On the front of a gripper's rear finger holder, a small screwed plug closes an airway. Users should not mistake it for an adjuster, so it gets a cover, which also screens the gap above the holder.
- Datum: the holder's front face, midway between two M1.6 threads, 14.4 mm apart and 4 mm deep. Screws are 8 mm long.
- The plug is 6.9 mm left and 4.9 above, sunk below the face.
- The gap to be screened is 11 mm above.
- A fixed block starts 19.5 mm above.
- With the holder moved fully forward, the other finger's underside comes close. It slopes from 17.5 mm up at 4.5 mm out, down to 7.9 mm up at 14 mm out.
- No load but handling; 600 a year.

The cover only has to stay put and look like part of the tool, so it is a plain milled block of 6061-T6, 26 mm wide, 21.5 high and 6.5 thick. It reaches 17.3 mm above the screws, past the gap and 2.2 mm short of the fixed block.

A square top edge would hit the other finger: 6.5 mm out, the rubber is only about 15.5 mm up. So the top is bevelled by 30 degrees and falls 3.2 mm toward the front. That leaves about 1 mm to the rubber at the closest setting. A land 1 mm wide stays at the back.

The two M1.6 heads sit in counterbores 1.8 mm deep, with 3.3 mm of screw in the holder. Both screws are near the lower edge, where the holder has metal behind the cover. The front's upright edges are chamfered by 0.8 mm.

CAD program (FreeCAD, mm):

```python
"""Square cover: origin on its back, in the middle of the lower edge, 4.2 mm below the brief's datum between the threads."""

import math
import FreeCAD as App
import Part
from FreeCAD import Vector

FRONT = Vector(0, -1, 0)
CLEARANCE = {1.6: 1.8, 2.5: 2.9, 3: 3.4, 4: 4.5}
COUNTERBORE = {1.6: 3.2, 2.5: 5.2, 3: 6, 4: 7.5}
COVER_W, COVER_H, COVER_T, COVER_EDGE = 26, 21.5, 6.5, 0.8
COVER_BEVEL, COVER_LAND = 30, 1
COVER_HALF = [(COVER_W / 2, 0), (COVER_W / 2, COVER_EDGE - COVER_T), (COVER_W / 2 - COVER_EDGE, -COVER_T)]  # (x, y)
COVER_DROP = (COVER_T - COVER_LAND) * math.tan(math.radians(COVER_BEVEL))
COVER_SCREWS = [(-7.2, 4.2), (7.2, 4.2)]
COVER_BORE = 1.8


def outline(corners):
    """A face through corners (x, y, z)."""
    points = [Vector(*c) for c in corners]
    return Part.Face(Part.makePolygon(points + points[:1]))


def both_sides(half):
    return half + [(-u, v) for u, v in reversed(half)]


def at_y(y, points):
    return [Vector(x, y, z) for x, z in points]


def counterbored(point, size, depth):
    hole = Part.makeCylinder(CLEARANCE[size] / 2, COVER_T + 1, point, -FRONT)
    bore = Part.makeCylinder(COUNTERBORE[size] / 2, depth, point, -FRONT)
    return hole.fuse(bore)


cover = outline([(x, y, 0) for x, y in both_sides(COVER_HALF)]).extrude(Vector(0, 0, COVER_H))
bevel = [(-COVER_W, -COVER_LAND, COVER_H), (-COVER_W, -COVER_T, COVER_H), (-COVER_W, -COVER_T, COVER_H - COVER_DROP)]
cover = cover.cut(outline(bevel).extrude(Vector(2 * COVER_W, 0, 0)))
for point in at_y(-COVER_T, COVER_SCREWS):
    cover = cover.cut(counterbored(point, 1.6, COVER_BORE))

result = cover.removeSplitter()
Part.show(result)
```
